Each axle's two shock absorbers hang between a pair of bulkheads, 60 mm apart, that stand across the rover's side rails. Design the bulkhead; one design must serve all four places.

Datum: the rails' top, the rover's middle, and the bulkhead's inner face. On both sides:
- shock bolt M8: 280 out, 102.5 up
- spacer bolt M6: 212 out, 54.5 up
- block bolt M6 (front axle): 250.9 out, 92.5 up
- rail bolts M6: 197 out, 24.7 and 52.7 from the inner face, away from the partner
- deck pillar M4 (rear axle): 140 out, 36 from the inner face, same way

A hard landing puts 740 N on the nearer bulkhead at each shock bolt, up and inward at 17 degrees off plumb, on both sides at once. The wiring harness has to pass through between the rails. Within 150 mm of the middle, stay under 130 mm high, because of the cover. Outdoor use, four a year.

The shocks push inward with 740 × sin 17° = 216 N a side. One plate right across lets these two forces cancel inside it, where separate towers would spread them into the rails. I choose 2.66 mm 5052-H32, which bends well: laser-cut, with one foot bent at a 4 mm inside radius to lie on the rails.

The upward forces act 83 mm outboard of the rail bolts, so they bend the plate's ends up and press its top edge together. That edge is the place to watch. The harness gets two windows of 115 x 48 mm rather than one long one. The 15 mm post left between them halves the free length of the 13 mm strip above, and buckling load goes with the inverse square of that length.

The top edge lies 79 mm up in the middle, well under the cover, and climbs to the shock bolts. The foot runs out its full 66 mm only at the rail bolts and is cut back in steps between them. Every plate has the holes for both axles, so there is one drawing.

The part in FreeCAD (millimetres):

```python
"""Tower plate. One bulkhead carries the shocks of both sides; y is the height over the rails, and the foot points to +z."""

import math

import FreeCAD as App
import Part
from FreeCAD import Vector

WHEELBASE = 780
AXLE_Y = WHEELBASE / 2
TOWER_T = 2.66
CLEAR = {3: 3.4, 4: 4.5, 5: 5.5, 6: 6.6, 8: 8.4}
RAIL_X, RAIL_Z, RAIL_H, RAIL_W = 216, 183, 82.55, 38.1  # back and underside of the channel, and its section
RAIL_TOP = RAIL_Z + RAIL_H
FLANGE_HOLE_X = RAIL_X - RAIL_W / 2
STUB_W = 44.45
POST_W = 19.05
POST_X = RAIL_X + STUB_W + POST_W / 2
BAR_X = POST_X - POST_W
LEG_D = 55
SHOCK_TOP = (280, 368)
TOWER_FOOT_X, TOWER_FOOT, TOWER_BEND, TOWER_FOOT_HOLES = 212, 66, 4, (22, 50)
TOWER_EDGE = [(TOWER_FOOT_X, 276), (266, 332), (298, 354), (291, 393), (130, 345)]
TOWER_GAP, TOWER_AHEAD = 60, 42  # between the plates, and from the shock to the front plate's inner face
TOWER_STAY, TOWER_BLOCK_BOLT = (212, 320), (BAR_X, 358)
TOWER_PIN_HOLES = [(195, 350), (172, 340), (202, 292)]
TOWER_WINDOW, TOWER_WINDOW_PITCH, TOWER_WINDOW_Z = (115, 48), 130, 308  # the post between the two windows braces the top edge
TOWER_NOTCHES = ((250, 15), (350, 42))  # the foot is cut back so wide, from so far out
PILLAR_X = 140
TOWER_FACES = [(shock - TOWER_AHEAD, shock - TOWER_AHEAD + TOWER_GAP) for shock in (LEG_D - AXLE_Y, AXLE_Y - LEG_D)]
PILLAR_Y = (TOWER_FACES[1][0] - 36, TOWER_FACES[1][1] + 36)
Y = Vector(0, 1, 0)
Z = Vector(0, 0, 1)
SIDES = (1, -1)


def slot(x, y, length, width, thickness):
    """A slot along x, centred on (x, y), that stands on z = 0."""
    a, r = (length - width) / 2, width / 2
    outline = Part.Wire([
        Part.LineSegment(Vector(x - a, y - r, 0), Vector(x + a, y - r, 0)).toShape(),
        Part.Arc(Vector(x + a, y - r, 0), Vector(x + a + r, y, 0), Vector(x + a, y + r, 0)).toShape(),
        Part.LineSegment(Vector(x + a, y + r, 0), Vector(x - a, y + r, 0)).toShape(),
        Part.Arc(Vector(x - a, y + r, 0), Vector(x - a - r, y, 0), Vector(x - a, y - r, 0)).toShape(),
    ])
    return Part.Face(outline).extrude(Vector(0, 0, thickness))


def flange(half, height, thickness, radius):
    """A leg bent up from a sheet that lies on z = 0: its outer face is y = 0, and the sheet goes on toward +y."""
    out = radius + thickness
    outer_mid = out - out * math.sqrt(0.5)
    inner_mid = out - radius * math.sqrt(0.5)

    def p(y, z):
        return Vector(-half, y, z)

    outline = Part.Wire([
        Part.LineSegment(p(0, height), p(0, out)).toShape(),
        Part.Arc(p(0, out), p(outer_mid, outer_mid), p(out, 0)).toShape(),
        Part.LineSegment(p(out, 0), p(out, thickness)).toShape(),
        Part.Arc(p(out, thickness), p(inner_mid, inner_mid), p(thickness, out)).toShape(),
        Part.LineSegment(p(thickness, out), p(thickness, height)).toShape(),
        Part.LineSegment(p(thickness, height), p(0, height)).toShape(),
    ])
    return Part.Face(outline).extrude(Vector(2 * half, 0, 0))


edge = [(TOWER_FOOT_X, TOWER_BEND + TOWER_T)] + [(x, z - RAIL_TOP) for x, z in TOWER_EDGE]
holes = [(SHOCK_TOP, CLEAR[8]), (TOWER_STAY, CLEAR[6]), (TOWER_BLOCK_BOLT, CLEAR[6])] + [(at, 3.2) for at in TOWER_PIN_HOLES]

points = [Vector(x, y, 0) for x, y in edge + [(-x, y) for x, y in edge[::-1]]]
plate = Part.Face(Part.makePolygon(points + points[:1])).extrude(Vector(0, 0, TOWER_T))
# the upright edges at the outer corners
corners = [e for e in plate.Edges
           if abs(e.CenterOfMass.z - TOWER_T / 2) < 0.01 and abs(e.CenterOfMass.x) > SHOCK_TOP[0]]
plate = plate.makeFillet(12, corners)

tools = [Part.makeCylinder(d / 2, TOWER_T, Vector(side * x, z - RAIL_TOP, 0), Z) for (x, z), d in holes for side in SIDES]
tools += [slot(side * TOWER_WINDOW_PITCH / 2, TOWER_WINDOW_Z - RAIL_TOP, *TOWER_WINDOW, TOWER_T) for side in SIDES]
plate = plate.cut(tools)

plate = plate.fuse(flange(TOWER_FOOT_X, TOWER_T + TOWER_FOOT, TOWER_T, TOWER_BEND)).removeSplitter()

for width, lip in TOWER_NOTCHES:
    notch = Part.makeBox(width, TOWER_T, 2 * TOWER_FOOT, Vector(-width / 2, 0, TOWER_T + lip))
    notch = notch.makeFillet(8, [e for e in notch.Edges if abs(e.CenterOfMass.y - TOWER_T / 2) < 0.01])
    plate = plate.cut(notch)

drills = [Part.makeCylinder(CLEAR[6] / 2, TOWER_T, Vector(side * FLANGE_HOLE_X, 0, TOWER_T + f), Y)
          for side in SIDES for f in TOWER_FOOT_HOLES]
drills += [Part.makeCylinder(CLEAR[4] / 2, TOWER_T, Vector(side * PILLAR_X, 0, TOWER_FACES[1][0] - PILLAR_Y[0]), Y)
           for side in SIDES]
plate = plate.cut(drills)

result = plate.removeSplitter()
Part.show(result)
```
